Gripper signals and air end on top of a robot's elbow. Design the panel that holds their connectors. The origin is the middle of the mounting pattern; users plug in from −x.

- Elbow: a flat top from x = −62 to 59, with M5 threads, 10 deep, at (±41, ±52). An earth screw at (−16, 20), 10 high, stays underneath, its wire leaving towards +y.
- A junction box begins at y = 78. One cable and two air hoses leave it 31 mm above the top, towards −y.
- One panel socket: 25 mm shell, 35 mm square flange, four M3 with nuts on a 26 mm square, 18 mm deep behind the panel.
- Two M12 bulkhead unions with lock nuts, heads 16 mm across, 18 mm deep.

All nuts go on from behind, with the panel in place. People pull plugs by hand; grit and splashes are usual. 300 a year.

Hand forces on a small panel call for bent sheet: 2 mm S235, laser cut, bent, tumbled and powder coated. A single upright would flex when a plug is pulled, so I close the section into a channel, 112 mm long, 140 wide and 62 high, with its feet turned inwards.

The feet are 24 mm deep and leave a 64 mm gap between them, where the earth screw sits. Their 5.5 mm holes lie under the roof, so the roof has four 12 mm holes for the screws and the key.

The front wall has a 25.5 mm hole with four 3.4 mm holes for the socket, and two 12.5 mm holes for the unions, with socket and unions centred at mid-height, level with the incoming lines. These enter through the open end. A window of 116 × 34 mm in the rear wall lets the fitter reach every nut.

CAD program (CadQuery, mm):

```python
"""Connector bracket. A channel with its feet turned in; the front wall is at -x."""

import cadquery as cq

CLEAR = {3: 3.4, 4: 4.5, 5: 5.5, 6: 6.6, 8: 9, 10: 11, 12: 13.5, 14: 15.5, 16: 17.5}
CORNERS = [(1, 1), (-1, 1), (-1, -1), (1, -1)]
BRACKET_SIZE = (112, 140, 62)
BRACKET_THICK = 2
BRACKET_FOOT = 24
BRACKET_SCREWS = [(sx * 41, sy * 52) for sx, sy in CORNERS]
BRACKET_WINDOW, BRACKET_ACCESS = (116, 34), 12
USER_SOCKET_AT, AIR_AT = 36, (-14, -44)
USER_SOCKET_SHELL, USER_SOCKET_SPACING = 25, 26
AIR_UNION_THREAD = 12
SOCKET_NUT = (3, 5.5, 2.4)  # ISO 4032

(length, width, height), t = BRACKET_SIZE, BRACKET_THICK

# Channel
inside = (
    cq.Workplane("XY", origin=(0, 0, t))
    .box(length - 2 * t, width, height - 2 * t, centered=(True, True, False))
    .edges("|Y")
    .fillet(t)
)
bracket = (
    cq.Workplane("XY")
    .box(length, width, height, centered=(True, True, False))
    .edges("|Y")
    .fillet(2 * t)
    .cut(inside)
    .cut(cq.Workplane("XY").box(length - 2 * BRACKET_FOOT, width, 4 * t))
)

# Window in the back wall
side_plane = cq.Plane(origin=(0, 0, height / 2), xDir=(0, 1, 0), normal=(1, 0, 0))
window = cq.Workplane(side_plane).rect(*BRACKET_WINDOW).extrude(length).edges("|X").fillet(3)

# Screw holes in the feet, with access from the top
screws = cq.Workplane("XY").pushPoints(BRACKET_SCREWS).circle(CLEAR[5] / 2).extrude(t)
access = (
    cq.Workplane("XY", origin=(0, 0, height - t))
    .pushPoints(BRACKET_SCREWS)
    .circle(BRACKET_ACCESS / 2)
    .extrude(t)
)

# Connector holes in the front wall
socket = (
    cq.Workplane(side_plane)
    .center(USER_SOCKET_AT, 0)
    .circle((USER_SOCKET_SHELL + 0.5) / 2)
    .extrude(-length)
)
socket_screws = (
    cq.Workplane(side_plane)
    .center(USER_SOCKET_AT, 0)
    .rarray(USER_SOCKET_SPACING, USER_SOCKET_SPACING, 2, 2)
    .circle(CLEAR[SOCKET_NUT[0]] / 2)
    .extrude(-length)
)
air = (
    cq.Workplane(side_plane)
    .pushPoints([(y, 0) for y in AIR_AT])
    .circle((AIR_UNION_THREAD + 0.5) / 2)
    .extrude(-length)
)

result = (
    bracket.cut(window)
    .cut(screws)
    .cut(access)
    .cut(socket)
    .cut(socket_screws)
    .cut(air)
)
```
